On a deep-sea vehicle, two titanium hooks let go of either a steel drop weight or a nose float. Each load needs a stud for the hooks to hold.

Heights run outward from the latch's mounting plate, on its axis. The hooks' lips are 5 mm thick and close to 14.5 mm from the axis; they hold at height 38. From height 40 the hooks slope away from the axis, to 22 mm from it at their tips, which reach 47. The latch's body ends at height 30. The load seats at height 50 and has a 20 mm bore, 7 mm deep, to centre it. An M8 rod or bolt comes through the load, the rod to height 36 and the bolt to 38. On the weight, this bolt is of magnesium and is meant to corrode at a set rate, so it must have no electrical path to the hooks. On the float, a 4 mm line is tied round the stud.

The weight pulls with up to 184 N in a snatch. The crew should be able to push the stud home by hand. Seawater, 600 bar, four a year.

Acetal answers two needs at once: it slides easily on the hooks' lips, and it insulates the magnesium bolt from the titanium. A metal stud would join them and spoil the bolt's timing.

The part is turned in one chucking from bar. Its head is 36 mm across and 6 mm thick, so each lip overlaps it by 3.5 mm, of which 3.2 mm bear, inside the rim's broken edge. In a snatch, 184 N on 2 × 5 × 3.2 mm is about 6 MPa. The head's inner edge has a 3 mm chamfer, which spreads the hooks as the stud is pushed in. With 0.15 mm of play the lips close behind it.

The neck is 24 mm thick and leaves 2.5 mm beside each lip. It runs on to height 50, 3 mm past the hooks' tips. The 4 mm line finds its room in their slope: at height 46 they stand 8.9 mm off the neck. A 19.8 mm pilot, 6 mm long, centres the load. The M8 thread goes right through, so bolt and rod each find about 18 mm or more.

The part in OpenSCAD (millimetres):

```openscad
// Catch stud.

$fn = 96;
eps = 1;

HOOK_PIVOT = [18, 22];
HOOK_CATCH = 38;
RELEASE_SEAT = 50;
STUD_HEAD = [2 * HOOK_PIVOT[0], 6];
STUD_NECK = 24;
STUD_PILOT = [20, 6];
STUD_THREAD = 8;
STUD_FACE = HOOK_CATCH - 0.15 - STUD_HEAD[1];

head = STUD_HEAD[0] / 2;
neck = STUD_NECK / 2;
pilot = STUD_PILOT[0] / 2 - 0.1;
under = STUD_FACE + STUD_HEAD[1];
end = RELEASE_SEAT + STUD_PILOT[1];
edge = 0.3;

// Half section (radius, z) of the stud; its square outer corners are broken by edge.
module stud_section() {
    polygon([
        [0, STUD_FACE],
        [head - 3, STUD_FACE],
        [head, STUD_FACE + 3],
        [head, under - edge],
        [head - edge, under],
        [neck, under],
        [neck, RELEASE_SEAT - edge],
        [neck - edge, RELEASE_SEAT],
        [pilot, RELEASE_SEAT],
        [pilot, end - edge],
        [pilot - edge, end],
        [0, end]
    ]);
}

module stud_holes() {
    translate([0, 0, STUD_FACE - eps])
        cylinder(d = STUD_THREAD, h = end - STUD_FACE + 2 * eps);
}

module catch_stud() {
    difference() {
        rotate_extrude() stud_section();
        stud_holes();
    }
}

catch_stud();
```
